Pairs of these wheels carry an underwater crawler on the inside of its rubber belts, one wheel on either side of each arm. The axle's middle is the datum: the belt reaches 75 mm out and its guide horns fill 24 to 43.5 mm. The belt's inner face runs 69 mm below the axle. The wheel slips onto a steel sleeve of 18 mm diameter with two flats 14 mm apart beyond 57 mm; a shield at 45 mm and a nut with a 22 mm flange at 65 mm hold it. The wheel must turn the sleeve. A stone can put 1.35 kN on one wheel. Gritty water, no grease; 400 a year.

Acetal takes up little water, does not rust and machines quickly, so the wheel is turned from bar, 138 mm in diameter. Its 28 mm width runs from 45 to 73 mm: 1.5 mm clear of the horns and 2 mm inside the belt's edge.

The outer face is dished 10 mm deep, which leaves an 18 mm web and sinks the nut inside the rim. Six 27 mm holes take out about 87 g.

The 18 mm bore carries the load over about 12 mm of length: 1,350 / (18 × 12) = 6 MPa, light for acetal. The last 7.5 mm narrow to two flats 14.2 mm apart, which turn the sleeve. A 3 mm relief in each corner lets the cutter run out, so the sleeve's sharp edges find room.

The part in build123d (millimetres):

```python
"""Road wheel."""

from collections import namedtuple
from math import cos, radians, sin, tan
from build123d import *

road_d = 138
wheel_u = 45
wheel_w = 28
nut_u = 65
Sleeve = namedtuple("Sleeve", "shield seat flats")
road_sleeve = Sleeve(38, 18, 14)
flats_u = 57
flats_play = 0.2
flats_root = 0.5
flats_relief = 3
dish_run = 10 * tan(radians(30))
road_wheel_shape = (road_d, 5, 63, dish_run, 30, (78, 27))
Z = Vector(0, 0, 1)


def polar(d, count, start=0):
    return [(d / 2 * cos(radians(start + k * 360 / count)), d / 2 * sin(radians(start + k * 360 / count))) for k in range(count)]


def turned(profile):
    """A turned body from its (diameter, z) corners."""
    with BuildPart() as body:
        with BuildSketch(Plane.XZ):
            Polygon(*[(d / 2, z) for d, z in profile], align=None)
        revolve(axis=Axis.Z)
    return body.part


def hole(at, way, d, depth, point=False):
    """What a drill takes out, from at along way."""
    tip = [(0, depth + 0.3 * d)] if point else [(0, depth)]
    return Plane(at, z_dir=way).location * turned([(0, 0), (d, 0), (d, depth), *tip])


def flats_corners(sleeve):
    """Where a wheel's two flats meet its bore."""
    x = (sleeve.flats + flats_play) / 2
    y = (sleeve.seat ** 2 / 4 - x ** 2) ** 0.5
    return [(x, y), (-x, y), (-x, -y), (x, -y)]


def wheel(sleeve, d, rim, floor, slope, boss, holes=None):
    """A dished wheel; it slips onto its sleeve's flats, between the shield and the nut. The cutter runs out into each corner."""
    face, bore, step = wheel_u + wheel_w, sleeve.seat, flats_u + flats_root
    with BuildPart() as disc:
        add(turned([(bore + 1, wheel_u), (d - 2, wheel_u), (d, wheel_u + 1), (d, face - 1), (d - 2, face), (d - 2 * rim, face), (d - 2 * rim - 2 * slope, floor),
                    (boss, floor), (boss, nut_u), (0, nut_u), (0, step), (bore, step), (bore, wheel_u + 0.5)]))
        with BuildSketch(Plane.XY.offset(flats_u)):
            Circle(bore / 2)
            Rectangle(sleeve.flats + flats_play, 2 * bore, mode=Mode.INTERSECT)
            with Locations(*flats_corners(sleeve)):
                Circle(flats_relief / 2)
        extrude(amount=nut_u - flats_u, mode=Mode.SUBTRACT)
        if holes:
            add([hole((x, y, face), -Z, holes[1], wheel_w) for x, y in polar(holes[0], 6, 30)], mode=Mode.SUBTRACT)
    return disc.part


result = wheel(road_sleeve, *road_wheel_shape)
```
